A sewer crawler's hull has a chain channel in each side. This part closes one and carries the outer ends of three wheel axles.

Datum: the middle axle, on the hull's side face. The other axles lie 174.5 mm to each side. The face is 448 x 64 mm, its lower corners cut away 28 long by 23 high. The channel is a 43 mm wide slot, with a 2 mm sealing cord on a 48.5 mm wide line.

Going outward, each axle has a 30 x 7 bearing starting at the face, two 26 x 7 lip seals, and a V-ring that wipes a surface 23 mm out. The land for the seals is 16 mm across.

The middle wheel starts 13 mm out, recessed 42 wide and 16 deep. End wheels start 19 mm out, recessed 80 wide and 18 deep.

A bearing takes up to 850 N when a wheel jams. Gas inside reaches 0.7 bar; outside is sewage. It comes off for chain service. Make 240 a year.

Three bores must line up with the hull's, so I mill the cover from 6061 plate with all of them in one set-up. Its wall is 10 mm thick, which leaves 3 mm to the middle wheel. Only three 38 mm bosses rise to 23 mm, inside the wheels' recesses.

Each bore steps down from inside: 30 mm for the bearing, with 0.1 mm of end float, then 26 mm for both seals, then a lip with a 17 mm hole that the shaft passes freely.

The gas presses on about 18,800 mm² inside the cord: 0.07 x 18,800 = 1,300 N, or 94 N on each of fourteen M3 screws. The inner face stays flat for the cord.

Two 5 mm dowels, 426 mm apart, place the cover. One has a round hole and the other a slot 1 mm longer than wide, so they can't fight over the distance. Two M4 threads jack the cover off them. The upper outer edge has a 6 mm bevel.

CAD program (CadQuery, mm):

```python
"""Side cover."""

import math
import cadquery as cq

EDGE = 0.5
END_FLOAT = 0.1  # left along a shaft, so that no sum of tolerances clamps its two bearings against each other
DOWEL_SLOT = 1  # the second dowel of a pair stands in a slot that is so much longer than wide
CLEAR = {2: 2.4, 2.5: 2.9, 3: 3.4, 4: 4.5, 5: 5.5, 6: 6.6}
COUNTERBORE = {2: 4.2, 2.5: 5.3, 3: 6, 4: 7.5}
DRILL_POINT = 140
BEARING = {"708": (8, 22, 7), "7901": (12, 24, 6), "6703": (17, 23, 4), "6802": (15, 24, 5), "6805": (25, 37, 7), "6902": (15, 28, 7), "6903": (17, 30, 7)}
SEAL_W, SEAL_ROOM = 7, 7.3  # DIN 3760 lip seal, and the depth of its bore
AXLE_PITCH = 174.5  # just under 27.5 pitches: an endless chain has 0.25 of slack
AXLES_Y = (-AXLE_PITCH, 0, AXLE_PITCH)
AXLE_LAND_D = 16
AXLE_SEAL_D = 26
CHASSIS_L = 448
CHASSIS_H = 64
NOSE_RAMP_L, NOSE_RAMP_H, NOSE_R = 28, 23, 5
COVER_T = 10
COVER_CHAMFER = 6
COVER_SEAT = 4
COVER_BOSS_D = 38
COVER_BOSS_H = 23
COVER_SCREW_OUT, COVER_SCREW_PITCH = 28, 70
COVER_SCREWS = [((k - 2.5) * COVER_SCREW_PITCH, s * COVER_SCREW_OUT) for s in (1, -1) for k in range(6)] + [(s * (AXLE_PITCH + COVER_SCREW_OUT), 0) for s in (1, -1)]
COVER_PIN, COVER_PIN_IN, COVER_PINS, COVER_JACKS = (5, 14), 9, [(213, 0), (-213, 0)], [(207, -12), (-207, -12)]  # dowels, and M4 threads that lift the cover off them
COVER_PIN_ROOM = COVER_PIN[1] - COVER_PIN_IN + EDGE


def point_of(d, angle=DRILL_POINT):
    return d / 2 / math.tan(math.radians(angle / 2))


def bore(*corners):
    """The room of a stepped hole that runs up from z = 0, from corners (diameter, z)."""
    points = [(d / 2, z) for d, z in corners]
    return cq.Workplane("XZ").polyline(points).close().revolve(360, (0, 0), (0, 1))


def reamed(d, depth):
    drill, end = round(d, 1) - 0.2, depth + 0.6
    return bore((0, 0), (d, 0), (d, depth), (drill, depth), (drill, end), (0, end + point_of(drill)))


def side_plate(thickness):
    """Chassis and side covers seen from the side, with a ramp under each end."""
    end, half = CHASSIS_L / 2, CHASSIS_H / 2
    corners = [(end - NOSE_RAMP_L, -half), (end, NOSE_RAMP_H - half), (end, half)]
    corners += [(-x, y) for x, y in reversed(corners)]
    return (
        cq.Workplane("XY")
        .polyline(corners).close().extrude(thickness)
        .edges("|Z and <Y").fillet(3 * NOSE_R)
        .edges("|Z and (>X or <X)").fillet(NOSE_R)
    )


top, (_, seat_d, seat) = CHASSIS_H / 2, BEARING["6903"]
chamfer = (
    cq.Workplane("YZ")
    .polyline([(top, COVER_T - COVER_CHAMFER), (top, COVER_T), (top - COVER_CHAMFER, COVER_T)]).close()
    .extrude(CHASSIS_L, both=True)
)
bosses = cq.Workplane("XY").pushPoints([(y, 0) for y in AXLES_Y]).circle(COVER_BOSS_D / 2).extrude(COVER_BOSS_H)
cover = side_plate(COVER_T).cut(chamfer).union(bosses)

# the bearing slides into an H7 seat and stays on its axle; two lip seals lie beyond it
seat_end = seat + END_FLOAT
seal_end = seat + SEAL_W + SEAL_ROOM
axle_bore = bore(
    (0, 0),
    (seat_d + 2 * EDGE, 0),
    (seat_d, EDGE),
    (seat_d, seat_end),
    (AXLE_SEAL_D + 2 * EDGE, seat_end),
    (AXLE_SEAL_D, seat_end + EDGE),
    (AXLE_SEAL_D, seal_end),
    (AXLE_LAND_D + 1, seal_end),
    (AXLE_LAND_D + 1, COVER_BOSS_H),
    (0, COVER_BOSS_H),
)
for y in AXLES_Y:
    cover = cover.cut(axle_bore.translate((y, 0, 0)))

# The first dowel of a pair along X places a piece; the second, in this slot, only keeps it from turning.
cover = cover.cut(reamed(COVER_PIN[0], COVER_PIN_ROOM).translate((*COVER_PINS[0], 0)))
dowel_slot = (
    cq.Workplane("XY")
    .pushPoints(COVER_PINS[1:])
    .slot2D(DOWEL_SLOT + COVER_PIN[0], COVER_PIN[0])
    .extrude(COVER_PIN_ROOM)
)
cover = cover.cut(dowel_slot)

result = (
    cover.copyWorkplane(cq.Workplane("XY", origin=(0, 0, COVER_T)))
    .pushPoints(COVER_JACKS).hole(4)
    .pushPoints(COVER_SCREWS).cboreHole(CLEAR[3], COUNTERBORE[3], COVER_T - COVER_SEAT)
)
```
